When a robot's connector panel is drawn out of the base, the cable clamp behind it should come too, so that nobody has to reach inside.

What the bracket has to do:

- Fix to the panel's inner face with two M5 screws, one 22 mm above the other. The lower one is the datum.
- Hold a clamp block, 54 x 30 mm, with two M5 screws 40 mm apart across the cable. The cable runs straight in from the panel.
- Clamp seat 18 mm below the datum, facing up; clamp centre 152 mm in from the panel.
- Pass between two connector inserts that begin 22 mm to either side of the screws' line.
- Clear the box's lower lip, 27 mm below the datum.
- Take a 100 N pull by hand in any direction.
- Quantity: 200 a year.

A shelf standing off a panel is one strip with one bend: 4 mm S235, laser cut and folded 90°.

The inserts set the width near the panel. At 34 mm the strip leaves 5 mm on each side. Farther in, past the inserts, it widens to 58 mm to carry the clamp's screws.

A 100 N pull up or down on the clamp acts 150 mm from the mounting leg, which is weakest at the lower screw: 15,000 ÷ (28.5 × 4² ÷ 6) = 197 MPa, below S235's yield. At 3 mm it would be 351 MPa and the shelf would stay bent, so 4 mm it is.

The M5 threads for the clamp are cut straight into the sheet, so there are no loose nuts inside the box. The shelf's underside lies 22 mm below the datum, 5 mm above the lip. All corners are rounded, because loose cores lie close by.

CAD program (CadQuery, mm):

```python
"""Harness bracket. z = 0 lies on the panel's inner face, and z points into the box; x points down from the bracket's top edge, so the lower screw is at x = 34."""

import math
import cadquery as cq

CLEAR = {5: 5.5}

PANEL = 4
CLIP_SCREWS = ((-20, 0), (20, 0))

K = 0.43
RADIUS = 1.5 * PANEL
ALLOWANCE = math.radians(90) * (RADIUS + K * PANEL)

SHELF_HOLES = ((12, 0), (34, 0))
SHELF_BEND = 52
SHELF_CLAMP = 200

BEND_START = SHELF_BEND - ALLOWANCE / 2
OUTER = RADIUS + PANEL
FACE = BEND_START + RADIUS  # the upright leg's inner face


def level(u):
    """The height, once the bend is made, of a place u along the flat blank."""
    return u - SHELF_BEND - ALLOWANCE / 2 + OUTER


TOP = level(SHELF_CLAMP + 17)

strip = (
    cq.Workplane("XZ")
    .lineTo(BEND_START, 0)
    .tangentArcPoint((OUTER, OUTER))
    .lineTo(FACE + PANEL, TOP)
    .lineTo(FACE, TOP)
    .lineTo(FACE, OUTER)
    .tangentArcPoint((-RADIUS, -RADIUS))
    .lineTo(0, PANEL)
    .close()
    .extrude(17, both=True)
)

head = (
    cq.Workplane("YZ", origin=(FACE, 0, 0))
    .polyline([
        (-17, level(SHELF_CLAMP - 40)),
        (17, level(SHELF_CLAMP - 40)),
        (29, level(SHELF_CLAMP - 20)),
        (29, TOP),
        (-29, TOP),
        (-29, level(SHELF_CLAMP - 20)),
    ])
    .close()
    .extrude(PANEL)
)

bracket = strip.union(head)
bracket = bracket.edges("|Z").edges("<X").fillet(3)
bracket = (
    bracket.edges("|X")
    .filter(lambda e: level(SHELF_CLAMP - 40) - 1 < e.Center().z < level(SHELF_CLAMP - 20) + 1)
    .fillet(10)
)
bracket = bracket.edges("|X").edges(">Z").fillet(6)

screw_holes = cq.Workplane("XY").pushPoints(SHELF_HOLES).circle(CLEAR[5] / 2).extrude(PANEL)

# M5 threads for the clip
threads = (
    cq.Workplane("YZ", origin=(FACE, 0, level(SHELF_CLAMP)))
    .pushPoints(CLIP_SCREWS)
    .circle(5 / 2)
    .extrude(PANEL)
)

result = bracket.cut(screw_holes).cut(threads)
```
